A gripper finger moves on a parallelogram. This link is its driven side.
- Datum: the lower hinge line, along Y. Z runs to the upper hinge line, 50 mm away; X points outward.
- At each hinge line two flexing leaves are centred at Y = ±14. Their shoulders stand 3 mm from the line. Beyond lies a tab, 4 mm wide (Y = ±11.5 to ±15.5, flush with the leaf's inboard face), with a 1.6 mm neck and a 2.6 mm bead, 6 mm from the line. Leaves are changed singly.
- A crank drives the link by a 2 mm steel pin along Y at X = −3.5, Z = 19.7. Its eye is 22.4 mm wide and 5.4 mm across, and the crank leads down from there. The pin is 32 mm long and must stay put in this link.
- Loads: 9.3 N outward at the upper hinge, balanced by about 50 N from the crank. The cable's pull adds 10 N along Y.
- Swing 77°. Overall width at most 36 mm.
- 20 a year.

The link has to carry bending from the crank pin up to the finger while leaving the middle free for a 22.4 mm eye. Two 5 × 5 mm bars at Y = ±14 leave 23 mm between them. Above the cross bar the moment is 9.3 × 23.5 = 219 N mm. Shared by two bars of 20.8 mm³ section modulus, that is about 5 MPa, and the 10 N side pull adds about 6; together that is low for PA12.

The cross bar lies at Z = 23 to 26.5, just 0.6 mm beyond the round eye, and makes both bars swing as one. Cheeks on the bars widen toward −X to surround the pin. Its holes are reamed to 2 mm after printing, so a knurled pin end grips.

The bars taper to 3.8 mm at the leaves. Each socket is blind outboard and has a barbed 0.8 mm lip inboard, so a leaf snaps in sideways and can be replaced. Powder printing makes these undercuts directly.

The part in build123d (millimetres):

```python
"""Inner rocker."""

from math import cos, radians, sin
from build123d import *

ROCKER = 50  # hinge to hinge
LUG_ARM, LUG_ANGLE, LUG_R = 20, 10, 3  # the crank pin on the inner rocker
BAR, BAR_Y, BAR_TIP, BAR_TAPER = 5, 14, 3.8, 3
TIE_X, TIE_Z = (-5, -1), (23, 26.5)  # the inner rocker's cross bar
LEAF_T, LEAF_WEB, LEAF_R, LEAF_SEATS = 1.3, 4.4, 0.8, 6  # pieces of their own, since a sintered web of 0.8 would crack at 70 degrees
NECK_T, BEAD_D, BEAD_AT, TAB_W = 1.6, 2.6, 6, 4  # a leaf's keyed tabs
TAB_GRIP, BARB, LIP_T = 0.1, 0.3, 0.8  # their sockets are tight, blind outboard and barbed at the mouth
PIN_D = 2
PLAY = 0.3  # between printed faces
LEAD_IN = 0.4
TIP_W = 2 * BAR_Y + BAR
LOW = (Align.CENTER, Align.CENTER, Align.MIN)
HIGH = (Align.CENTER, Align.CENTER, Align.MAX)
LUG = (-LUG_ARM * sin(radians(LUG_ANGLE)), LUG_ARM * cos(radians(LUG_ANGLE)))
LEAF_L = 2 * BEAD_AT + BEAD_D
OUTBOARD = [Rot(0, 0, 180), Rot(0, 0, 0)]


def leaf_outline(neck=NECK_T, bead=BEAD_D):
    """A web between two shoulders, with a beaded tab at each end."""
    with BuildSketch() as outline:
        Rectangle(neck, 2 * BEAD_AT)
        Rectangle(BAR_TIP, LEAF_SEATS)
        with GridLocations(0, 2 * BEAD_AT, 1, 2):
            Circle(bead / 2)
        with GridLocations(LEAF_T + BAR_TIP, 0, 2, 1):
            Rectangle(BAR_TIP, LEAF_WEB, mode=Mode.SUBTRACT)
        fillet([v for v in outline.vertices() if abs(v.X) < neck / 2 + 0.01], LEAF_R)
    return outline.sketch


def leaf_socket():
    """Room for one leaf on both sides of its hinge; the leaf is pushed in toward +Y."""
    inboard, throat = Plane.XZ.offset(BAR / 2), BEAD_D - 2 * BARB
    tabs, barbs = [inboard * leaf_outline(NECK_T - TAB_GRIP, bead) for bead in (BEAD_D - TAB_GRIP, throat)]
    with BuildPart() as socket:
        extrude(tabs, amount=TAB_W, dir=(0, 1, 0))
        extrude(barbs, amount=LIP_T, dir=(0, -1, 0))
        Box(BAR_TIP + PLAY, BAR + 2 * LIP_T, LEAF_SEATS)
        with Locations(inboard.offset(LIP_T)):
            Box(BAR_TIP + PLAY, LEAF_SEATS, BAR + PLAY, align=LOW)
            Box(BEAD_D + 2 * PLAY, LEAF_L + 2 * PLAY, BAR + PLAY, align=LOW)
            with GridLocations(0, 2 * BEAD_AT, 1, 2):
                Cone(throat / 2, throat / 2 + LEAD_IN, LEAD_IN, align=HIGH)
    return socket.part


def leaf_places(*hinges):
    """Both leaves of each hinge."""
    return [hinge * turn * Pos(0, BAR_Y, 0) for hinge in hinges for turn in OUTBOARD]


def bar_outline():
    """A rocker bar between its leaves' shoulders, tapered at both ends."""
    start, end = LEAF_SEATS / 2, ROCKER - LEAF_SEATS / 2
    half = [(BAR_TIP / 2, start), (BAR / 2, start + BAR_TAPER), (BAR / 2, end - BAR_TAPER), (BAR_TIP / 2, end)]
    with BuildSketch() as outline:
        Polygon(*half, *[(-x, z) for x, z in half[::-1]], align=None)
    return outline.sketch


def make_outer_bar():
    outline, socket = Plane.XZ.offset(-BAR / 2) * bar_outline(), leaf_socket()
    with BuildPart() as bar:
        extrude(outline, amount=BAR + LIP_T)
        with Locations((0, -BAR / 2, ROCKER / 2)):  # leaves a lip at each socket's mouth
            Box(BAR, LIP_T, ROCKER - LEAF_L - BAR_TAPER, align=(Align.CENTER, Align.MAX, Align.CENTER), mode=Mode.SUBTRACT)
        with Locations((0, 0, 0), (0, 0, ROCKER)):
            add(socket, mode=Mode.SUBTRACT)
    return bar.part


bar = make_outer_bar()
with BuildPart() as rocker:
    with Locations(*leaf_places(Location())):
        add(bar)
    with BuildSketch(Plane.XZ.offset(-BAR_Y), Plane.XZ.offset(BAR_Y)):
        Polygon((0, LUG[1] - 3 * LUG_R), (0, TIE_Z[1]), (TIE_X[0], TIE_Z[1]), (LUG[0] - LUG_R, LUG[1] + 1), (LUG[0] - LUG_R, LUG[1] - 1.5), align=None)
    extrude(amount=BAR / 2, both=True)
    with Locations((sum(TIE_X) / 2, 0, TIE_Z[0])):
        Box(TIE_X[1] - TIE_X[0], 2 * BAR_Y, TIE_Z[1] - TIE_Z[0], align=LOW)
    with Locations(Location(Plane.XZ) * Pos(LUG)):
        Cylinder(PIN_D / 2, TIP_W, mode=Mode.SUBTRACT)

result = rocker.part
```
